This part joins a side rail, a cross beam, a folding arm and a landing leg at the front left corner of a 105 kg quadcopter.

Datum: where the centre lines of rail and beam cross; u rearward, v outboard, w up.

- Rail and beam are box sections, 31.75 × 60.3 mm outside and 26.75 × 52.3 mm inside. The rail starts at u = 56 and runs rearward; the beam starts at v = −30 and runs inboard. Each has four 5.5 mm holes for M5 screws in its outer side, 10 and 40 mm from that end and 16 mm above and below the middle.
- The arm's hinge seats at u = 15, v = 38, facing forward and outboard, 51° from fore-and-aft. It has four M6 screws at ±18 mm across and ±20 mm up, and two 5 mm dowels at ±21 mm up. The pattern is turned 12.5° about the arm, top toward the nose.
- The leg's socket seats at u = 13, v = −1, w = −30, with two M6 screws 19 mm apart on a line 51° inboard of forward.
- Leads pass from a 21 mm way in the hinge into rail and beam, and must be reachable from above.
- A 1.2 mm lid lies on top, at w = 30, with two M3 screws at u = 43.5, v = 33 and u = −7, v = 3.
- Load: 490 N upward, 813 mm out along the arm.
- 300 a year.

The arm puts 490 × 0.813 = 398 N·m on the hinge face. With the lower screws about 49 mm below the face's upper edge, each pulls about 4 kN. So the wall behind the face is 19 mm thick and takes M6 threads 12 mm deep, with drill room beyond.

I mill the block from 6061-T6. At 300 a year a casting die would not pay, and the dowel holes need machining anyway.

Two plugs enter rail and beam by 50 mm with 0.2 mm of play. Their 5.5 mm walls hold M5 threads for screws through the sections' outer sides, and the upper and lower edges at their tips are chamfered to lead in.

A channel open at the top joins both plugs to the 21 mm cable way, so leads can be laid, tied and sealed before a lid goes on. Its 8 mm floor carries the leg's two screws, whose heads sit inside the channel.

The model, in build123d:

```python
"""Front left block, drawn in its place on the aircraft: x rearward, y to the right, z up.
The brief's datum lies at (-301, -175, 557); u runs along x, v toward -y and w along z."""

import math
from build123d import *

ARM_Z = 557  # middle of the frame and axis of the open arms
ARM_ROOT = (286, 213)  # middle of a corner block's face
ARM_ANGLE = 51  # from the long axis
CORNERS = {"front left": (-1, -1), "rear left": (1, -1), "rear right": (1, 1), "front right": (-1, 1)}
PITCH = {3: 0.5, 4: 0.7, 5: 0.8, 6: 1.0, 8: 1.25}  # ISO metric coarse
CLEAR = {3: 3.4, 4: 4.5, 5: 5.5, 6: 6.6, 8: 9.0}  # ISO 273 medium
BOX_W, BOX_H, BOX_WALL = 31.75, 60.325, 2.5  # box section of the rails and cross beams
BOX_FLANGE = 4  # its top and bottom hold M4 threads
RAIL_Y, RAIL_END = 175, 245
BEAM_X, BEAM_END = 301, 145
PLUG, PLUG_PLAY, PLUG_WALL, PLUG_LEAD_IN = 50, 0.2, 5.5, 1  # the corner block's plugs, in the section's broached bore
PLUG_SCREWS, PLUG_SCREW_Z = (10, 40), 16  # from the section's end
BLOCK_HALF, BLOCK_SIDE, BLOCK_FACE_WALL, BLOCK_FLOOR = 30, 253, 19, 8
CABLE_BORE = 21  # through the corner block and the hinge
LID_SCREWS = [(257.5, 208), (308, 178)]
HOSE_INLET, HOSE_INLET_D = (262, 180), 13  # in a rear block's floor
DIVIDER_SCREW_X = 201
GUIDE_X = 219
GUIDE_SCREW_Z = 14
FOLD_ROLL = 12.5
HINGE_SCREW = (18, 20)
HINGE_DOWEL, HINGE_DOWEL_Z, HINGE_DOWEL_DEPTH, HINGE_DOWEL_FIT = (5, 12), 21, 7, 0.03
FOOT_D = 34
LEG_TOP, LEG_KNEE, SKID_Y, SKID_X, HUMP = (288, 174), (363, 234, 127), 268, (327, 196), (102, 252, 97)
SOCKET_SCREW = 9.5
RAIL_TOP = ARM_Z + BOX_H / 2
BASE = (Align.CENTER, Align.CENTER, Align.MIN)
X, Y, Z = Vector(1, 0, 0), Vector(0, 1, 0), Vector(0, 0, 1)


def polar(r, angle):
    return Vector(r * math.cos(math.radians(angle)), r * math.sin(math.radians(angle)))


def both(*values):
    return [side * value for value in values for side in (-1, 1)]


def grid(a, b):
    return [(i * a, j * b) for i in (-1, 1) for j in (-1, 1)]


def at(point, way):
    """A place whose z points along way."""
    return Plane(Vector(point), z_dir=Vector(way)).location


def rod(points, way, d, length, mode=Mode.ADD):
    """A cylinder from a point, or from each of a list, along way."""
    with Locations(*[at(p, way) for p in (points if isinstance(points, list) else [points])]):
        Cylinder(d / 2, length, align=BASE, mode=mode)


def bore(points, way, d, depth):
    rod(points, way, d, depth, Mode.SUBTRACT)


def tapped(points, way, d, depth):
    """A blind thread, with three pitches of drilled hole under it."""
    bore(points, way, d, depth)
    bore(points, way, round(d - PITCH[d], 1), depth + 3 * PITCH[d])


def slab(x, y, z, mode=Mode.ADD):
    with Locations((sum(x) / 2, sum(y) / 2, sum(z) / 2)):
        Box(abs(x[1] - x[0]), abs(y[1] - y[0]), abs(z[1] - z[0]), mode=mode)


def outline(points, plane=Plane.XY):
    """A sketch through (x, y) or (x, y, corner radius)."""
    corners = [tuple(p)[:2] for p in points]
    area = sum(a[0] * b[1] - b[0] * a[1] for a, b in zip(corners, corners[1:] + corners[:1]))
    with BuildSketch(plane) as sketch:
        Polygon(*(corners if area > 0 else corners[::-1]), align=None)
        for p in points:
            if isinstance(p, tuple) and len(p) == 3:
                fillet(sketch.vertices().sort_by_distance(p[:2])[0], p[2])
    return sketch.sketch


def raise_by(sketch, z0, z1, taper=0, mode=Mode.ADD):
    extrude(sketch.moved(Pos(0, 0, z0)), amount=abs(z1 - z0), dir=Z if z1 > z0 else -Z, taper=taper, mode=mode)


def arm_place(corner):
    """At the corner block's face: x along the open arm, z up."""
    sx, sy = CORNERS[corner]
    way = polar(1, ARM_ANGLE)
    return Plane((sx * ARM_ROOT[0], sy * ARM_ROOT[1], ARM_Z), x_dir=(sx * way.X, sy * way.Y, 0), z_dir=Z).location


def hinge_place(corner):
    """The same, turned about the arm: y and z are the axes of the hinge's screw pattern."""
    sx, sy = CORNERS[corner]
    return arm_place(corner) * Rot(-sy * FOLD_ROLL + (180 if sx * sy > 0 else 0), 0, 0)


def point(place, *local):
    return (place * Pos(*local)).position


def way(place, local):
    return point(place, *local) - place.position


def leg_points(sx, sy):
    """Half a landing loop: under the corner block, knee, heel, toe, hump."""
    points = [(*LEG_TOP, ARM_Z - BLOCK_HALF), LEG_KNEE, *[(x, SKID_Y, FOOT_D / 2) for x in SKID_X], HUMP]
    return [Vector(sx * x, sy * y, z) for x, y, z in points]


def leg_way(sx, sy):
    top, knee = leg_points(sx, sy)[:2]
    return (knee - top).normalized()


def socket_screws(corner):
    sx, sy = CORNERS[corner]
    across = leg_way(sx, sy).cross(Z).normalized()
    return [leg_points(sx, sy)[0] + across * s for s in both(SOCKET_SCREW)]


def block_plans(sx, sy):
    """Outline of a corner block, and of the cable channel in it."""
    half, along, across = BOX_W / 2 - BOX_WALL - PLUG_PLAY / 2, polar(1, ARM_ANGLE), polar(1, ARM_ANGLE - 90)
    root, room = Vector(ARM_ROOT), half - PLUG_WALL
    rail_tip, beam_tip = RAIL_END - PLUG, BEAM_END - PLUG
    a, b = root - across * BLOCK_HALF, root + across * BLOCK_HALF
    wall = root - along * BLOCK_FACE_WALL
    c, d = wall - across * 12, wall + across * ((BEAM_X + room - wall.X) / across.X)
    body = [(rail_tip, RAIL_Y - half, 2), (rail_tip, RAIL_Y + half, 2), (BLOCK_SIDE, RAIL_Y + half, 7.5), (BLOCK_SIDE, a.Y - 8, 6), (a.X, a.Y), (b.X, b.Y),
            (BEAM_X + half, b.Y - 5.5), (BEAM_X + half, beam_tip, 2), (BEAM_X - half, beam_tip, 2), (BEAM_X - half, RAIL_Y - half, 10)]
    channel = [(rail_tip - 9, RAIL_Y - room), (rail_tip - 9, RAIL_Y + room), (BLOCK_SIDE - 1, RAIL_Y + room, 10), (c.X, c.Y, 6), (d.X, d.Y, 8),
               (BEAM_X + room, beam_tip - 9), (BEAM_X - room, beam_tip - 9), (BEAM_X - room, RAIL_Y - room, 20)]
    return [outline([(sx * p[0], sy * p[1], *p[2:]) for p in points]) for points in (body, channel)]


def plug_tips(sx, sy):
    """The middle of each plug's end in the plan, and the way across it."""
    return (Vector(sx * (RAIL_END - PLUG), sy * RAIL_Y), Y), (Vector(sx * BEAM_X, sy * (BEAM_END - PLUG)), X)


corner = "front left"

sx, sy = CORNERS[corner]
body, channel = block_plans(sx, sy)
plug_half, inset = BOX_H / 2 - BOX_FLANGE - PLUG_PLAY / 2, BOX_W / 2 - BOX_WALL - PLUG_PLAY / 2
hinge = hinge_place(corner)
with BuildPart() as block:
    raise_by(body, ARM_Z - BLOCK_HALF, RAIL_TOP)
    for side in (-1, 1):
        step = (ARM_Z + side * plug_half, ARM_Z + side * BOX_H / 2)
        slab((0, sx * RAIL_END), (0, sy * 300), step, Mode.SUBTRACT)
        slab((0, sx * 400), (0, sy * BEAM_END), step, Mode.SUBTRACT)
        for tip, across in plug_tips(sx, sy):
            with BuildSketch(Plane(tip + Z * step[0], z_dir=across)):
                RegularPolygon(PLUG_LEAD_IN, 4)
            extrude(amount=BOX_W / 2, both=True, mode=Mode.SUBTRACT)
    raise_by(channel, ARM_Z - BLOCK_HALF + BLOCK_FLOOR, RAIL_TOP, mode=Mode.SUBTRACT)
    for s in PLUG_SCREWS:
        bore([(sx * (RAIL_END - s), sy * (RAIL_Y + inset), ARM_Z + z) for z in both(PLUG_SCREW_Z)], -Y * sy, 5, PLUG_WALL)
        bore([(sx * (BEAM_X + inset), sy * (BEAM_END - s), ARM_Z + z) for z in both(PLUG_SCREW_Z)], -X * sx, 5, PLUG_WALL)
    if sx > 0:
        bore([(x, sy * (RAIL_Y - inset), ARM_Z + z) for x in (DIVIDER_SCREW_X, GUIDE_X) for z in both(GUIDE_SCREW_Z)], Y * sy, 4, PLUG_WALL)
        bore((HOSE_INLET[0], sy * HOSE_INLET[1], ARM_Z - BLOCK_HALF), Z, HOSE_INLET_D, BLOCK_FLOOR)
    tapped([(sx * x, sy * y, RAIL_TOP) for x, y in LID_SCREWS], -Z, 3, 6)
    bore([point(hinge, 0, 0, z) for z in both(HINGE_DOWEL_Z)], way(hinge, -X), HINGE_DOWEL[0] - HINGE_DOWEL_FIT, HINGE_DOWEL_DEPTH)
    tapped([point(hinge, 0, y, z) for y, z in grid(*HINGE_SCREW)], way(hinge, -X), 6, 12)
    bore(hinge.position, way(hinge, -X), CABLE_BORE, BLOCK_FACE_WALL + 7)
    bore(socket_screws(corner), Z, CLEAR[6], BLOCK_FLOOR)

result = block.part
```
